We need the top plate of a welded chassis that carries a 10 t turntable, 300 a year. Datum: the plate's centre; x across, y forward.

Below it stand two lengthwise walls (x = ±105 to ±120), two cross ribs 10 thick at y = ±66, and end plates whose outer faces are 445 apart. A boss with a 52 spigot comes up through the centre. Side covers begin at x = ±177.7.

The turntable's underside runs 1 above the plate. Between them go a thrust bearing 120 × 155 × 6, for which the turntable has a 3 deep recess; a rubber ring of 160 bore and 3 cord; and a slide ring 250 × 280 × 2, whose top must stay 0.05 below the turntable.

The load is 98.1 kN through the thrust bearing, sometimes off centre. The seats must be true after welding, and the frame has to be held by this plate while they are cut. Hands reach the upper edge.

The plate has to spread 98.1 kN from a 155 mm ring into walls and ribs, and stay weldable. I use 12 mm S355, laser cut to 355 × 445 mm with R8 corners. That leaves 0.2 mm to each side cover.

Welding would distort finished seats, so all three are milled in the welded frame. The bearing's seat is 2 deep: with the 3 deep recess and the 1 mm gap it makes up the bearing's 6 mm, and 10 mm of plate remains below. The rubber ring's groove is 1.5 deep, so the cord stands 1.5 proud and is squeezed by 0.5. The slide ring's seat is 1.05 deep, which leaves the 0.05 gap.

Four 9 mm holes at x = ±90, y = ±40 take the screws that hold the frame on the mill. They lie between the rubber ring and the slide ring, clear of every seat. The centre hole is 52.4, an easy fit on the spigot. The upper edge has a 0.5 chamfer.

The model, in CadQuery:

```python
"""Deck. The origin is in the middle of its underside; DECK_Z and DISC_TOP are heights above the floor."""

import cadquery as cq

CHASSIS_L = 445
DECK_W, DECK_T, DECK_CORNER = 355, 12, 8
DECK_Z = 134
TAB_PLAY = 0.2
DECK_TOP = DECK_Z + DECK_T
DECK_CLAMPS = [(x * 90, y * 40) for y in (-1, 1) for x in (-1, 1)]  # under the turntable and clear of the welds, to hold the frame on the mill
CLEAR = {2.5: 2.9, 3: 3.4, 4: 4.5, 5: 5.5, 8: 9, 10: 11, 12: 13.5}  # clearance holes
EDGE_BREAK = 0.5  # on the cut edges of frame and turntable that a hand meets
DISC_T = 18
DISC_TOP = 165
DISC_Z = DISC_TOP - DISC_T
THRUST_BORE = 120
THRUST_D = 155
THRUST_SUNK = 2
THRUST_PLAY = 0.25
DUST_BORE = 160
DUST_GROOVE_W = 4.5
DUST_GROOVE = 1.5
SLIDE_BORE, SLIDE_D, SLIDE_T, SLIDE_GAP = 250, 280, 2, 0.05  # a load off centre lands the rim on this ring before the play in the turntable's pivot is used up
SLIDE_Z = DISC_Z - SLIDE_GAP - SLIDE_T
BOSS_SPIGOT_D = 52

DECK_GROOVES = [  # inner radius, outer radius, depth: the seats of thrust bearing, dust ring and slide ring
    (THRUST_BORE / 2 - THRUST_PLAY, THRUST_D / 2 + THRUST_PLAY, THRUST_SUNK),
    (DUST_BORE / 2, DUST_BORE / 2 + DUST_GROOVE_W, DUST_GROOVE),
    (SLIDE_BORE / 2 - THRUST_PLAY, SLIDE_D / 2 + THRUST_PLAY, DECK_TOP - SLIDE_Z),
]

deck = (
    cq.Workplane("XY")
    .box(DECK_W, CHASSIS_L, DECK_T, centered=(True, True, False))
    .edges("|Z")
    .fillet(DECK_CORNER)
    .faces(">Z")
    .edges()
    .chamfer(EDGE_BREAK)
    .faces(">Z")
    .workplane(origin=(0, 0, DECK_T))
    .hole(BOSS_SPIGOT_D + 2 * TAB_PLAY)
    .pushPoints(DECK_CLAMPS)
    .hole(CLEAR[8])
)
for inner, outer, depth in DECK_GROOVES:
    groove = cq.Workplane("XY").workplane(offset=DECK_T).circle(outer).circle(inner).extrude(-depth)
    deck = deck.cut(groove)

result = deck
```
